This cross member closes the rear end of a benchtop router's frame. Measure from its middle, on its own axis.

- Two side rails rest on top and two legs stand below. One vertical M6 screw joins each pair, 173 mm either side of the middle.
- A guide-rod block is drawn against each end face, 192 mm from the middle, by an M6 bolt lying along the member, 3 mm below the axis.
- On the rear face a motor bracket takes two M5 screws, 32 mm either side at axis height.
- A control box takes two more M5 screws there, 78 and 138 mm to the right as seen from the router's front, and 4 mm above the axis. The rear face can't be reached from behind with a nut.
- Each rod block may press down with 150 N, 218 mm from the middle.
- Indoor use with dust; rented out and handled often.
- 120 a year.

The worst bending is outside the legs: 150 N x 45 mm = 6.75 N m. A 32 mm square tube with 2 mm walls has a section modulus of 1,730 mm³ across the leg screw's holes, so it sees only about 4 MPa. The size comes from the joints instead: flat faces for rails, legs and rod blocks, and a 28 mm square opening at each end for a threaded plug to take the end bolt.

I saw 6063 tube to 384 mm, drill it and powder coat it. The vertical screws pass through 6.6 mm holes in the top and bottom walls. A 2 mm wall gives an M5 thread only two and a half turns, and no nut can be held inside. So the four rear holes are 7 mm, for blind rivet nuts, which are set from outside.

The model, in build123d:

```python
"""Rear tube."""

from dataclasses import dataclass, replace
from build123d import *

LEAD_IN = 0.4
PITCH = {2: 0.4, 3: 0.5, 4: 0.7, 5: 0.8, 6: 1.0, 8: 1.25}
CLEARANCE = {2: 2.4, 3: 3.4, 4: 4.5, 5: 5.5, 6: 6.6, 8: 9}
COUNTERBORE = {4: 8, 5: 8.5, 6: 11}
COUNTERSINK = {3: 6.8, 4: 9.1}  # ISO 10642
DOWEL_SLIP = 3.05
RIVET_NUT_HOLE = 7
RAIL_WALL = 5
RAIL_Y = 197
LEG_Y = 173
TUBE_SIDE, TUBE_WALL, TUBE_ROUND, TUBE_Z = 32, 2, 4, 140
TUBE_HALF = RAIL_Y - RAIL_WALL
MOTOR_PLATE_BOLT = 32
BOX_AT = (348, -108)
BOX_BOLT = 30
BOX_BOLT_Z = TUBE_Z + 4
X_POS = (1, 0, 0)
UNDER = (Align.CENTER, Align.CENTER, Align.MAX)
BOTH = (1, -1)


def facing(at, out, x=None):
    return Location(Plane(origin=at, z_dir=out, x_dir=x))


@dataclass(frozen=True)
class Holes:
    """Like holes that enter one face at the points `at`; `out` points out of that face. The other sizes are depths."""
    at: list
    out: tuple
    size: float  # of the screw, dowel or bore
    plain: float = 0  # drilled at the size itself
    clear: float = 0
    head: float = 0  # counterbore
    sunk: bool = False
    tap: float = 0
    fit: float = 0  # reamed or bored H7
    through: bool = False

    @property
    def pilot(self):
        """Diameter and depth of the hole that the tap or the reamer follows."""
        if self.tap:
            return round(self.size - PITCH[self.size] + 0.01, 1), self.tap + (0 if self.through else 3 * PITCH[self.size])
        return round(self.size - 0.2, 2), self.fit + (0 if self.through else 1)

    def mirrored(self):
        return replace(self, at=[(x, y, -z) for x, y, z in self.at], out=(*self.out[:2], -self.out[2]))

    def seats(self, above=0):
        """Where the screws' heads bear."""
        return [facing(Vector(p) + Vector(self.out) * (above - self.head), self.out) for p in self.at]


def drill(*sets):
    """Cuts sets of holes in the part being built."""
    for h in sets:
        steps = [(h.size, max(h.plain, h.tap, h.fit))]
        if h.clear:
            steps.append((CLEARANCE[h.size], h.clear))
        if h.head:
            steps.append((COUNTERBORE[h.size], h.head))
        if h.tap or h.fit and h.size <= DOWEL_SLIP:
            steps.append(h.pilot)
        with Locations(*[facing(p, h.out) for p in h.at]):
            for d, depth in steps:
                if depth:
                    Cylinder(d / 2, depth, align=UNDER, mode=Mode.SUBTRACT)
            if h.sunk or h.fit and h.size > DOWEL_SLIP:
                mouth = COUNTERSINK[h.size] / 2 if h.sunk else h.size / 2 + LEAD_IN
                Cone(h.size / 2 - 0.1, mouth, mouth - h.size / 2 + 0.1, align=UNDER, mode=Mode.SUBTRACT)


TUBE_HOLES = [Holes([(0, s * LEG_Y, way * TUBE_SIDE / 2) for s in BOTH], (0, 0, way), 6, clear=TUBE_WALL, through=True) for way in BOTH]
TUBE_NUT_HOLES = Holes([*[(TUBE_SIDE / 2, s * MOTOR_PLATE_BOLT, 0) for s in BOTH], *[(TUBE_SIDE / 2, BOX_AT[1] + s * BOX_BOLT, BOX_BOLT_Z - TUBE_Z) for s in BOTH]],
                       X_POS, RIVET_NUT_HOLE, plain=TUBE_WALL, through=True)  # rivet nuts for the motor plate and the box
holes = [*TUBE_HOLES, TUBE_NUT_HOLES]

with BuildPart() as tube:
    with BuildSketch(Plane.XZ):
        RectangleRounded(TUBE_SIDE, TUBE_SIDE, TUBE_ROUND)
        RectangleRounded(TUBE_SIDE - 2 * TUBE_WALL, TUBE_SIDE - 2 * TUBE_WALL, TUBE_ROUND - TUBE_WALL, mode=Mode.SUBTRACT)
    extrude(amount=TUBE_HALF, both=True)
    drill(*holes)

result = tube.part
```
